Design the yielding front of a driverless robot: the piece that touches a person first. Datum: the vertical axis of its swivelling drive, x rearward, y sideways, z from the floor.

- It is carried by two guide blocks that slide back 100 mm. Their outer faces lie at y ±304, x 184 to 254, with M6 threads at x 194 and 244, z 80 and 122.
- Fixed skirts stand behind x 180, inner faces at y ±317; screw heads (5 mm with washer) must pass inside them.
- With the guides at rest, the drive must be free to sweep a radius of 294 mm.
- The foremost point must lie 350 to 400 mm ahead of the axis.
- Switch rollers stand at x 119, y ±303.5, z 92. A side push must press them in by 2 mm; at rest they stay free.
- From ahead, 23 N starts the guides and about 80 N brings them to the end. After their travel the piece may fold, but must spring back.
- Cover z 50 to 150, clear the floor by 25 mm. 300 a year.

This piece must bend under a leg and return, thousands of times, so it is polypropylene, which stands repeated flexing and needs no paint. A strip of 6 mm sheet is cut and drilled flat, then bent hot round a former; no mould is needed.

The shape is a half circle of 310 mm outside radius with two straight legs. Its nose lies 360 mm ahead of the axis. The inner faces at y ±304 sit flat on the guides and clear the swept drive by 10 mm at the flanks.

That same face leaves 0.5 mm to the switch rollers, so 2.5 mm of side bending opens the contacts. The outer face at 310 leaves 7 mm to the skirts, enough for the 5 mm screw heads.

Standing on edge, 138 mm high from z 32 to 170, the strip is stiff against sagging but soft against a push. Four 6.6 mm holes in each leg spread the load on the guide.

The part in FreeCAD (millimetres):

```python
"""Bumper band.

The origin is the centre of the half circle, level with the band's lower edge: 50 mm ahead of the drive's axis and 32 mm above the floor.
BULKHEAD_X and BUMPER_X are counted from the rear axle, 605 mm behind the drive's axis.
"""

import FreeCAD as App
import Part
from FreeCAD import Vector

SIDES = (-1, 1)  # left, right
CLEAR = {3: 3.4, 4: 4.5, 5: 5.5, 6: 6.6, 8: 9, 10: 11, 12: 13.5}  # ISO 273 clearance holes
BULKHEAD_X = -251
BUMPER_X = -655
BUMPER_R = 310
BUMPER_T = 6
BUMPER_H = 138
BUMPER_TRAVEL = 100
GUIDE_L = 70
BUMPER_END = BULKHEAD_X - BUMPER_TRAVEL
GUIDE_X, GUIDE_SCREW_Z = BUMPER_END - GUIDE_L, 21
BUMPER_SCREWS = [(x, side * GUIDE_SCREW_Z) for x in (10, GUIDE_L - 10) for side in SIDES]  # x from the guide's front face, z from the band's mid-height


r = BUMPER_R - BUMPER_T
end = BUMPER_END - BUMPER_X
outer = Part.Arc(Vector(0, -BUMPER_R, 0), Vector(-BUMPER_R, 0, 0), Vector(0, BUMPER_R, 0)).toShape()
inner = Part.Arc(Vector(0, r, 0), Vector(-r, 0, 0), Vector(0, -r, 0)).toShape()
right = Part.makePolygon([Vector(0, BUMPER_R, 0), Vector(end, BUMPER_R, 0), Vector(end, r, 0), Vector(0, r, 0)])
left = Part.makePolygon([Vector(0, -r, 0), Vector(end, -r, 0), Vector(end, -BUMPER_R, 0), Vector(0, -BUMPER_R, 0)])
profile = Part.Wire([outer] + right.Edges + [inner] + left.Edges)
band = Part.Face(profile).extrude(Vector(0, 0, BUMPER_H))

holes = [
    Part.makeCylinder(CLEAR[6] / 2, BUMPER_T, Vector(GUIDE_X + x - BUMPER_X, side * BUMPER_R, BUMPER_H / 2 + z), Vector(0, -side, 0))
    for side in SIDES
    for x, z in BUMPER_SCREWS
]

result = band.cut(holes)
Part.show(result)
```
